Cell clusters grow on this part, at the bottom of each well in a 96-well culture plate. A drop of cell suspension lands on it, and the cells must gather into separate clusters that a microscope views from below.

Requirements:
- It lies on a flat, clear polystyrene floor in a round chamber, 5.7 mm across at the floor and widening by 1° a side. The chamber's rim is 3.6 mm above the floor.
- 50 µl of liquid must fit between its top and that rim.
- At least 25 clusters, each growing to 0.6 mm without touching another.
- Clusters rest in one plane, no more than 0.7 mm above the floor, seen through clear material.
- Soft to the cells, and stays put when flushed with a pipette.
- Lives under culture medium at 37 °C.
- 1,920,000 a year.

At nearly two million a year, placing loose pads makes no sense. Silicone gel is poured into the chamber and sets there under a soft stamp, bonding to the primed floor and wall. It is clear and soft; whether clusters release from it needs a trial.

The pad is 1.5 mm thick, which leaves 2.1 mm to the rim, or 55 µl. At 1.8 mm thick there would be room for only about 47 µl.

Each cavity is 0.8 mm wide and 0.96 mm deep. Its round bottom, about 0.69 mm across, gathers the cells and holds a 0.6 mm cluster below the surface. The sides have 5° of draft so that the stamp withdraws. Under each cavity 0.54 mm of gel remains.

Hexagonal packing at 0.88 mm gives 31 cavities, where a square grid gives 24. The price is a crest only 0.08 mm wide between mouths, the part most easily torn as the stamp leaves.

CAD program (build123d, mm):

```python
"""Gel pad."""

from math import hypot, radians, sqrt, tan
from build123d import *

DRAFT = 1
SLOPE = tan(radians(DRAFT))
RING_BORE = 5.7
GEL_T = 1.5
CAVITY_D, CAVITY_PITCH, ARRAY_D = 0.8, 0.88, 5.5
CAVITY_DEPTH, CAVITY_DRAFT = 1.2 * CAVITY_D, 5
STEPS = range(-int(ARRAY_D / CAVITY_PITCH), int(ARRAY_D / CAVITY_PITCH))
LATTICE = [((i + j / 2) * CAVITY_PITCH, j * CAVITY_PITCH * sqrt(3) / 2) for i in STEPS for j in STEPS]
CAVITIES = [spot for spot in LATTICE if 2 * hypot(*spot) + CAVITY_D <= ARRAY_D]
UP = (Align.CENTER, Align.CENTER, Align.MIN)


def cavity():
    """One cavity below the gel's top: a drafted side that runs into a round bottom."""
    bottom_z = GEL_T - CAVITY_DEPTH
    r = (CAVITY_D / 2 - CAVITY_DEPTH * tan(radians(CAVITY_DRAFT))) * tan(radians(45 + CAVITY_DRAFT / 2))
    with BuildPart() as pit:
        with BuildSketch(Plane.XZ):
            with BuildLine():
                bottom = CenterArc((0, bottom_z + r), r, -90, 90 - CAVITY_DRAFT)
                Polyline(bottom @ 1, (CAVITY_D / 2, GEL_T), (0, GEL_T), bottom @ 0)
            make_face()
        revolve(axis=Axis.Z)
    return pit.part


with BuildPart() as pad:
    Cone(RING_BORE / 2, RING_BORE / 2 + GEL_T * SLOPE, GEL_T, align=UP)
    pit = cavity()
    with Locations(CAVITIES):
        add(pit, mode=Mode.SUBTRACT)

result = pad.part
```
